- Upright wall beside the mast of a driverless stacker. It joins mast, legs and covers; other plates are welded to its flanks. 80 a year, left and right.
- Datum: y forward from the truck's rear, z up from the floor.
- Mast: M12 bolts at y 275.8, z 250, 310, 1620, 1680. It brings 6.7 kN m of forward tilt per wall.
- Rear covers lie at y -16.1 (z 955 to 1724), -10.1 (360 to 950) and -15 (135 to 356). Their M5 screws: z 1020, 1350, 1680; 400, 910; 165, 325.
- Top cover: z 1766.1, sloping down at 45° behind y 26; M5 at y 150.
- Below z 135, stay forward of y 68.35 and 20 mm off the floor. Front plate ends at y 385.
- Grommets: 60 mm at y 46, z 500, 1030, 1470; right only, 36 mm at (150, 1576).
- Battery tabs: M8 at y 125 and 175, z 995. Right only, pump tabs: M8 at y 125 and 175, z 1520.
- Bulkhead, welded to the inner flank: y 124 to 130.35, z 560 to 1700.
- Left only: charge collector, M6 at (150, 70) and (200, 70).
- Right only: cable clip, M4 at (201, 1752).
- Dry, dusty hall.

The mast sets the load. Its bolt pairs stand 1370 mm apart, so 6.7 kN m becomes 4.9 kN per pair.

I cut the wall from 9.53 mm S355 plate by laser. At the weakest level a 60 mm cable hole sits near the rear edge, and the section left there sees about 36 MPa. Strength would allow thinner plate, but the cover screws go into its edge: an M5 thread leaves 2.3 mm of steel on each side. These threads are 10 mm deep, and they save welding on brackets for the rear covers.

The rear edge steps with the three covers, so each lies directly on the steel. The lower rear corner is cut back to y 68.35.

Both walls are the same flat profile. Each carries the holes for collector, hose, clip and pump, although only one side uses them. That costs a few seconds of cutting and leaves one part to stock. Drilling and tapping follow the laser, and the paint goes on after welding.

The bulkhead's edge covers part of the M8 holes at y 125 and passes 1.65 mm behind the hose hole, so a full seam would run into the threads and the hole's edge. I therefore leave the bulkhead's seams out from z 980 to 1010 and from z 1505 to 1601, on both walls. That keeps them at least 15 mm above and below the centres of these M8 holes, and 25 mm from that of the hose hole. The upper gap spans two holes, because the 16 mm between them would be too short for a sound weld. Each seam keeps 1014 of its 1140 mm.

The model, in build123d:

```python
"""Tower wall."""

from build123d import *

X, Y, Z = Vector(1, 0, 0), Vector(0, 1, 0), Vector(0, 0, 1)
FOOTED = (Align.CENTER, Align.CENTER, Align.MIN)
T2 = 1.9
T6 = 6.35
T10 = 9.53
PITCH = {3: 0.5, 4: 0.7, 5: 0.8, 6: 1, 8: 1.25, 10: 1.5, 12: 1.75, 14: 1.5, 16: 2}
CLEAR = {3: 3.4, 4: 4.5, 5: 5.5, 6: 6.6, 8: 9, 10: 11, 12: 13.5, 16: 17.5}
GROUND = 22
BAND_Z = 135
TOP_Z = 1768
EAVE_Z = 1722
RAIL_X = 295
TOWER_Y = 385
WALL_X = RAIL_X + T2  # shims take up the gap between mast and walls
APRON_Y = 62
WAY_Y, WAY_D, WAY_ZS = 46, 60, (500, 1030, 1470)  # cable ways through the tower walls
HOSE_WAY, HOSE_WAY_D = (150, 1576), 36
MAST_BOLT_ZS = (250, 310, 1620, 1680)
LUG_YS, BATTERY_LUG_Z, PACK_LUG_Z = (125, 175), 995, 1520
UPPER_Y = -18
UPPER_Z = 955
LOWER_Y = -12
SKIRT_Y = -15
SKIRT_Z = 356
UPPER_SCREW_ZS, LOWER_SCREW_ZS, SKIRT_SCREW_ZS = (1020, 1350, 1680), (400, 910), (165, 325)
TOP_SCREWS = [(WALL_X + T10 / 2, 150), (360, TOWER_Y - T10 / 2)]
CHARGE_SCREWS = [(150, 70), (200, 70)]
RAIL_Y = 225
RAIL_DEPTH = 101.6
MAST_Y = RAIL_Y + RAIL_DEPTH / 2
LIDAR_WAY, LIDAR_CLIP_Z = (285, 212), 1752
CLIP_REACH = 11


def aim(at, way=Z, across=None):
    """The place whose z axis points along way."""
    way = Vector(way).normalized()
    return Plane(at, x_dir=across or (X if abs(way.X) < 1e-6 else Z), z_dir=way).location


def outline(corners, radius=0, plane=Plane.XY):
    """A polygon with rounded corners; a corner's third number is its own radius."""
    with BuildSketch() as sketch:
        Polygon(*[c[:2] for c in corners], align=None)
        for c in corners:
            if r := c[2] if len(c) > 2 else radius:
                fillet(sketch.vertices().sort_by_distance((*c[:2], 0))[0], r)
    return plane * sketch.sketch


def slab(plane, corners, thick, radius=0, mode=Mode.ADD):
    """A plate that lies centred on the plane."""
    extrude(outline(corners, radius, plane), amount=thick / 2, both=True, mode=mode)


def peg(d, starts, way, length, mode=Mode.ADD):
    with Locations(*[aim(at, way) for at in starts]):
        Cylinder(d / 2, length, align=FOOTED, mode=mode)


def drill(d, starts, way, depth):
    peg(d, starts, way, depth, Mode.SUBTRACT)


def pierce(plane, d, points, reach=60):
    """Holes through a plate."""
    drill(d, [plane.from_local_coords((*p, -reach)) for p in points], plane.z_dir, 2 * reach)


def blind(d, starts, way, depth):
    """A drilled hole that ends in the drill's point."""
    drill(d, starts, way, depth)
    with Locations(*[aim(Vector(at) + way * depth, way) for at in starts]):
        Cone(d / 2, 0, 0.3 * d, align=FOOTED, mode=Mode.SUBTRACT)


def tap(d, starts, way, depth):
    """A blind thread, drilled three pitches deeper."""
    blind(round(d - PITCH[d], 1), starts, way, depth + 3 * PITCH[d])
    drill(d, starts, way, depth)


upper, lower, top = UPPER_Y + T2, LOWER_Y + T2, TOP_Z - T2
with BuildPart() as part:
    slab(Plane.YZ, [(APRON_Y + T6, GROUND), (TOWER_Y, GROUND), (TOWER_Y, top), (34, top), (upper, EAVE_Z - 8), (upper, UPPER_Z), (lower, UPPER_Z - 4),
                    (lower, SKIRT_Z), (SKIRT_Y, SKIRT_Z), (SKIRT_Y, BAND_Z), (APRON_Y + T6, BAND_Z)], T10)
    pierce(Plane.YZ, WAY_D, [(WAY_Y, z) for z in WAY_ZS])
    pierce(Plane.YZ, HOSE_WAY_D, [HOSE_WAY])
    pierce(Plane.YZ, CLEAR[12], [(MAST_Y, z) for z in MAST_BOLT_ZS])
    pierce(Plane.YZ, CLEAR[6], CHARGE_SCREWS)
    pierce(Plane.YZ, 4, [(LIDAR_WAY[1] - CLIP_REACH, LIDAR_CLIP_Z)])
    # The bulkhead's seams are left out from z 980 to 1010 and from 1505 to 1601, clear of these threads and the hose way
    pierce(Plane.YZ, 8, [(y, z) for y in LUG_YS for z in (BATTERY_LUG_Z, PACK_LUG_Z)])
    tap(5, [(0, upper, z) for z in UPPER_SCREW_ZS] + [(0, lower, z) for z in LOWER_SCREW_ZS] + [(0, SKIRT_Y, z) for z in SKIRT_SCREW_ZS], Y, 10)
    tap(5, [(0, TOP_SCREWS[0][1], top)], -Z, 10)

result = part.part
```
